On the shaft of a small toy motor sits the first stage of a gear train, which must turn an 18-tooth wheel once for every 18 turns of the motor. The shaft is 1.5 mm across with a knurled end and stands 9 mm out of the can, through a boss 1.2 mm high; the wheel is acetal, straight-toothed, module 0.5, 20° and 3 mm wide, and its axis crosses at right angles 6.75 mm to one side of the shaft's axis and 6.84 mm in front of the can. It runs greased at up to 11,000 rpm with 1.1 mN m at stall, must stay within 3.1 mm of the shaft's axis and 11 mm of the can because of the next gear, and is needed 60,000 times a year.

A ratio of 18 on an 18-tooth wheel means a single-start worm. The wheel's pitch radius is 4.5 mm, which leaves 2.25 mm for the worm: a pitch diameter of 4.5 mm, and 5.45 mm over the thread. The lead is π × 0.5 = 1.57 mm and the lead angle 6.3°, low enough to resist being driven back by the wheel.

It is moulded in PA6, which runs better on an acetal wheel than acetal would. The mould's halves part along the axis, and a slide carries the bore's pin. The body is 7.5 mm long, from 4 mm behind the wheel's axis to 3.5 mm ahead of it, so it clears the motor's boss. The bore is 1.48 mm, just under the shaft, so that the knurl bites; 0.9 mm of plastic remains under the thread. A lead-in at the motor's end starts the shaft, and the groove is 0.08 mm wider than half the lead, for play.

The model, in CadQuery:

```python
"""Worm. Single start, right hand; z = 0 lies over the worm wheel's axis, where a tooth points to -x."""

import math
import cadquery as cq

LEAD_IN = 0.4
DRAFT = 0.6  # degrees, where a boss is given no other
MODULE = 0.5
PRESSURE = 20
ADDENDUM = 0.95
WORM_D, WORM_ENDS, WORM_PLAY = 4.5, (-4, 3.5), 0.08
KNURL_GRIP = 0.02
MOTOR_SHAFT_D = 1.5


def boss(x, y, d, z0, z1, draft=DRAFT):
    """A drafted round boss or core pin that has its full diameter at z0."""
    way = 1 if z1 > z0 else -1
    height = abs(z1 - z0)
    end = d / 2 - height * math.tan(math.radians(draft))
    return cq.Workplane(obj=cq.Solid.makeCone(d / 2, end, height, cq.Vector(x, y, z0), cq.Vector(0, 0, way)))


def mouth(d, way=1):
    """The lead-in of a round hole whose mouth lies on z = 0 and which runs up (1) or down (-1)."""
    return boss(0, 0, d + 2 * LEAD_IN, 0, way * 2 * LEAD_IN, 45)


lead, slope = math.pi * MODULE, math.tan(math.radians(PRESSURE))
root, over = WORM_D / 2 - 1.2 * MODULE, WORM_D / 2 + MODULE + 0.1
half = [(lead / 2 + WORM_PLAY) / 2 + (r - WORM_D / 2) * slope for r in (root, over)]
# whole turns, so that both ends of the groove lie clear of the worm
first, last = math.floor(WORM_ENDS[0] / lead), math.ceil(WORM_ENDS[1] / lead)
groove = (
    cq.Workplane("XZ")
    .polyline([(root, -half[0]), (over, -half[1]), (over, half[1]), (root, half[0])])
    .close()
    .sweep(cq.Wire.makeHelix(lead, (last - first) * lead, WORM_D / 2), isFrenet=True)
    .translate((0, 0, first * lead))
)
worm = (
    cq.Workplane("XY", origin=(0, 0, WORM_ENDS[0]))
    .circle(WORM_D / 2 + ADDENDUM * MODULE)
    .extrude(WORM_ENDS[1] - WORM_ENDS[0])
    .rotate((0, 0, 0), (0, 0, 1), 45)
    .cut(groove)
)
bore = cq.Workplane("XY").circle((MOTOR_SHAFT_D - KNURL_GRIP) / 2).extrude(2 * WORM_ENDS[1], both=True)
worm = worm.cut(bore).cut(mouth(MOTOR_SHAFT_D - 0.2).translate((0, 0, WORM_ENDS[0])))

result = worm
```
